The lifter's handle slides 356 mm in and out of two aluminium arms on stainless tubes of 28 mm diameter. We need the guide at the front end of each arm; 300 a year.

Take the arm's end face as datum. The arm is 65 x 40 mm outside, with 3 mm corners. The tube runs on its centre line, in a cell 29 x 30. On each side, centred 23.25 mm from the middle, an open duct 13.5 wide and 35 high has a floor 2.5 thick, with a 5.5 mm hole 8 mm behind the end. A hose elbow fills one duct from 17 mm inward. Ahead of the arm, 75 mm are free with the handle pushed in.

With the handle out, each tube carries 125 N downward, 449 mm ahead of the datum. Its rear end is held by a slider centred 152 mm behind it. Wet stone slurry gets on the tubes.

The tube levers on this guide. With its front edge 10 mm ahead of the arm, the load is 125 N x (449 + 152) / (152 + 10) = 464 N. Over a bore 28 mm wide and 10 long that is only 1.7 MPa, so a plain bush will do. Brass runs on stainless tube and does not rust in the slurry. The bore is 28.3 mm, which lets the tube slide by hand.

The front is a 10 mm plate with the arm's own outline, so it closes the end. Two tongues, 13 x 34.5 mm and 16 long, enter the ducts and stop 1 mm short of the elbow. M5 screws from below draw them down onto the duct floors. The tube's downward load therefore passes straight from tongue to arm, and the screws keep the bush from tipping forward. Their threads are 10 mm deep.

Outline, tongues and bore are milled in one clamping, which keeps the bore true to the tongues.

The model, in OpenSCAD:

```openscad
// End bush. The origin is on the arm's end face.

$fn = 96;

ARM_W = 65;
ARM_H = 40;
ARM_R = 3;
DUCT_W = 13.5;
DUCT_H = 35;
DUCT_X = 23.25;
BUSH_T = 10;
TONGUE_L = 16;
TONGUE_H = DUCT_H - 0.5;
TONGUE_THREAD = 10;
TUBE_D = 28;
SLIDE_PLAY = 0.5;
M5 = [5, 0.8];
TAP_ROOM = 3;
EDGE_BREAK = 0.5;
SIDES = [-1, 1];
eps = 0.01;

// The tap drill of a thread.
function core(size) = size[0] - size[1];

module rounded_rectangle(w, h, r) {
    offset(r) square([w - 2 * r, h - 2 * r], center = true);
}

// A tapped hole that goes up from the origin.
module blind_thread(size, depth) {
    translate([0, 0, -eps]) {
        cylinder(d = size[0], h = depth + eps);
        cylinder(d = core(size), h = depth + TAP_ROOM + eps);
    }
}

// The plate in the arm's end, with its outer face's edges broken.
module plate() {
    tube_r = TUBE_D / 2 + 0.15;
    difference() {
        hull()
            for (x = SIDES, y = SIDES)
                translate([x * (ARM_W / 2 - ARM_R), y * (ARM_H / 2 - ARM_R), 0]) {
                    cylinder(r = ARM_R, h = BUSH_T - EDGE_BREAK);
                    cylinder(r = ARM_R - EDGE_BREAK, h = BUSH_T);
                }
        translate([0, 0, -eps])
            cylinder(r = tube_r, h = BUSH_T + 2 * eps);
        translate([0, 0, BUSH_T - EDGE_BREAK])
            cylinder(r1 = tube_r, r2 = tube_r + EDGE_BREAK + eps, h = EDGE_BREAK + eps);
    }
}

module tongues() {
    for (side = SIDES)
        translate([side * DUCT_X, 0, -TONGUE_L])
            linear_extrude(TONGUE_L + eps)
                rounded_rectangle(DUCT_W - SLIDE_PLAY, TONGUE_H, 1.5);
}

difference() {
    rotate([90, 0, 0]) {
        plate();
        tongues();
    }
    for (side = SIDES)
        translate([side * DUCT_X, TONGUE_L / 2, -TONGUE_H / 2])
            blind_thread(M5, TONGUE_THREAD);
}
```
